One on each side of a stainless cargo box, these supports hold a removable shelf for instrument trays.

- The box's walls are 1.2 mm stainless sheet, just under 500 mm apart.
- The shelf is 470 mm wide and 290 mm long, so its edge ends 15 mm from each wall. Two M4 screws a side go down through it, 36 mm from the wall and 230 mm apart. They can be turned only from above.
- Load: 30 kg on the shelf; allow for all of it on one side.
- Trays 480 mm wide must pass below the shelf.
- It is wiped with disinfectant, and hands reach past it.
- 40 a year are needed.

The rail is an angle of 2 mm stainless 304, the same metal as the wall it is welded to. It is laser-cut and folded once.

Its level leg is 50 mm wide, which carries it 35 mm under the shelf and ends 14 mm beyond the screws' axes. With all 300 N at the leg's tip, the bend sees 15 N m over a 290 x 2 mm section, about 78 MPa.

The other leg runs 25 mm down the wall and spreads that moment into the thin sheet. It takes only 2 mm of width on each side, so a 480 mm tray still passes below.

Nobody can hold a nut underneath, so the leg has two 5.4 mm holes for M4 clinch nuts. They lie evenly about the middle of the length, so the same rail, turned round, fits the other wall. The nuts must be the hardened grade for stainless sheet, as ordinary ones don't bite into 304.

Square corners and sharp laser-cut edges on 2 mm sheet would cut the hands that reach past the rail. So the four free corners of its legs are rounded to 5 mm, in the same laser cut, and all edges are deburred before the sheet is folded.

The part in OpenSCAD (millimetres):

```openscad
// Shelf rail. About the middle of its upper corner at the wall; the leg points to -x.

$fn = 96;

PROFILE = 30;
POST_X = 268;
LINER_T = 1.2;
LINER_GAP = 2;
SHELF_Y = [-62, 228];
SHELF_RAIL = [50, 25];
SHELF_RAIL_T = 2;
SHELF_SCREW = [214, 115];
SHELF_RAIL_R = 5;  // free corners of both legs, which hands reach past; all edges are deburred too
CLINCH_HOLE = 5.4;  // for a clinch nut M4
SIDES = [-1, 1];  // toward either end of the rail
FRAME_W = 2 * POST_X - PROFILE;  // between the frame posts that stand outside the box's walls
LINER_W = FRAME_W - 2 * LINER_GAP;

SHELF_L = SHELF_Y[1] - SHELF_Y[0];
eps = 1;

function arc(c, r, from, to, n = $fn / 4) =
    [for (i = [0:n]) let (a = from + (to - from) * i / n) c + r * [cos(a), sin(a)]];

// Section of the folded sheet, with an inside radius equal to its thickness t.
module folded(legs, t) {
    bend = [-2 * t, -2 * t];
    polygon(concat(
        [[0, -legs[1]]],
        arc(bend, 2 * t, 0, 90),
        [[-legs[0], 0], [-legs[0], -t]],
        arc(bend, t, 90, 0),
        [[-t, -legs[1]]]
    ));
}

// Flat outline of a leg with rounded free corners at -x; it runs on past the bend.
module leg(width) {
    translate([-width, -SHELF_L / 2])
        offset(r = SHELF_RAIL_R) offset(delta = -SHELF_RAIL_R)
            square([width + 2 * SHELF_RAIL_R, SHELF_L]);
}

difference() {
    intersection() {
        rotate([90, 0, 0])
            linear_extrude(SHELF_L, center = true)
                folded(SHELF_RAIL, SHELF_RAIL_T);
        // free corners of the shelf leg
        translate([0, 0, -SHELF_RAIL[1] - eps])
            linear_extrude(SHELF_RAIL[1] + 2 * eps)
                leg(SHELF_RAIL[0]);
        // free corners of the wall leg
        translate([eps, 0, 0])
            rotate([0, -90, 0])
                linear_extrude(SHELF_RAIL[0] + 2 * eps)
                    leg(SHELF_RAIL[1]);
    }
    for (k = SIDES)
        translate([SHELF_SCREW[0] + LINER_T - LINER_W / 2, k * SHELF_SCREW[1], -SHELF_RAIL_T - eps])
            cylinder(d = CLINCH_HOLE, h = SHELF_RAIL_T + 2 * eps);
}
```
